A small oil diffusion pump hangs from a chamber's ISO-K 63 port (ISO 1609: 95 mm across, 12 thick, 70 mm centring recess) by this flange, held with claws or with a bolt collar whose 3 mm wire sits on a 92 mm root. Measured down from the seal face, the pump's stainless barrel (55 mm outside, 50 bore) ends at 9 mm and must be joined vacuum tight; a 1 mm baffle with a 53.2 mm rim rests at 3.6 mm and is cooled through this flange, held against an 11 N spring from below by a removable 0.8 mm sprung ring bevelled at 15 degrees. The load is 2.6 kg plus 200 N sideways at 54 mm down; 1,000 are needed a year, and the shop's lathe cannot cut grooves in a face.

Everything here is round, so the flange is turned, from 304L, whose low carbon suits the weld. The two grooves in its faces, the 4.5 mm deep centring recess and the 2 mm deep claw groove from 80 to 90 mm, are milled, because the lathe cannot cut them.

- **Barrel joint:** a socket 55.1 mm wide and 3 deep centres the barrel with 0.05 mm of play a side. Above it the bore is relieved to 51.6 mm, so the inside weld lies 0.8 mm back from the bore.
- **Baffle seat:** the bore steps from 50 to 54 mm at 3.6 mm depth. The baffle's rim bears on a band 1.6 mm wide, 260 mm2, through which it is cooled.
- **Ring groove:** it is 56.2 mm across, with an upper flank at 15 degrees. As the ring springs outward, the flank wedges it down on the baffle and takes up the play. A 2.4 mm wall remains to the centring recess.

The part in build123d (millimetres):

```python
"""Inlet flange."""

from math import radians, tan
from build123d import *

HEIGHT = 176
BARREL_R = 27.5
BORE_R = 25
BODY_TOP = 167
SPIGOT_R = BARREL_R
ISO_R, ISO_T, ISO_RECESS_R, ISO_RECESS, CLAW_R, CLAW_DEPTH = 47.5, 12, 35, 4.5, (40, 45), 2  # claw groove
LIP_R, SEAT_R, SEAT_DEPTH, RIM_GROOVE_R, RIM_GROOVE_Z = 30.5, 27, 3.6, 1.5, -5.2  # the rim takes a bolt collar's 3 mm wire on a root of 92
CLIP_R, CLIP_T, CLIP_BEVEL, CLIP_GROOVE_R, CLIP_GROOVE = (24.7, 26.6, 27.6), 0.8, 15, 28.1, 0.8  # ring's bore, bevel and rim
RELIEF_R, RELIEF_H = 25.8, 2  # sinks the inlet's weld under the bore
SLIP, ARRIS = 0.05, 0.3  # radial play of spigots; broken edges
BAFFLE_T = 1
ISO_SOCKET = BODY_TOP - HEIGHT


def turned(outline):
    with BuildPart() as part:
        with BuildSketch(Plane.XZ):
            Polygon(*outline, align=None)
        revolve(axis=Axis.Z)
    return part.part


def ring(inner, outer, height):
    return turned([(inner, 0), (outer, 0), (outer, height), (inner, height)])


def clip_flank(r):
    """A point on the bevel by which the retaining ring wedges the baffle on its seat."""
    return r, BAFFLE_T + CLIP_T - SEAT_DEPTH - (r - CLIP_R[1]) * tan(radians(CLIP_BEVEL))


floor = clip_flank(CLIP_GROOVE_R)[1] - CLIP_GROOVE
with BuildPart() as part:
    add(turned([(SEAT_R, 0), (ISO_R, 0), (ISO_R, -ISO_T), (SPIGOT_R + SLIP, -ISO_T), (SPIGOT_R + SLIP, ISO_SOCKET),
                (RELIEF_R, ISO_SOCKET), (RELIEF_R, ISO_SOCKET + RELIEF_H), (BORE_R, ISO_SOCKET + RELIEF_H), (BORE_R, -SEAT_DEPTH),
                (SEAT_R, -SEAT_DEPTH), (SEAT_R, floor), (CLIP_GROOVE_R, floor), clip_flank(CLIP_GROOVE_R), clip_flank(SEAT_R)]))
    chamfer(part.edges().filter_by(GeomType.CIRCLE).group_by(SortBy.RADIUS)[-1], ARRIS)
    for z, groove in ((-ISO_RECESS, ring(LIP_R, ISO_RECESS_R, ISO_RECESS)), (-ISO_T, ring(*CLAW_R, CLAW_DEPTH))):
        add(Pos(0, 0, z) * groove, mode=Mode.SUBTRACT)
    with Locations((0, 0, RIM_GROOVE_Z)):
        Torus(ISO_R, RIM_GROOVE_R, mode=Mode.SUBTRACT)

result = part.part
```
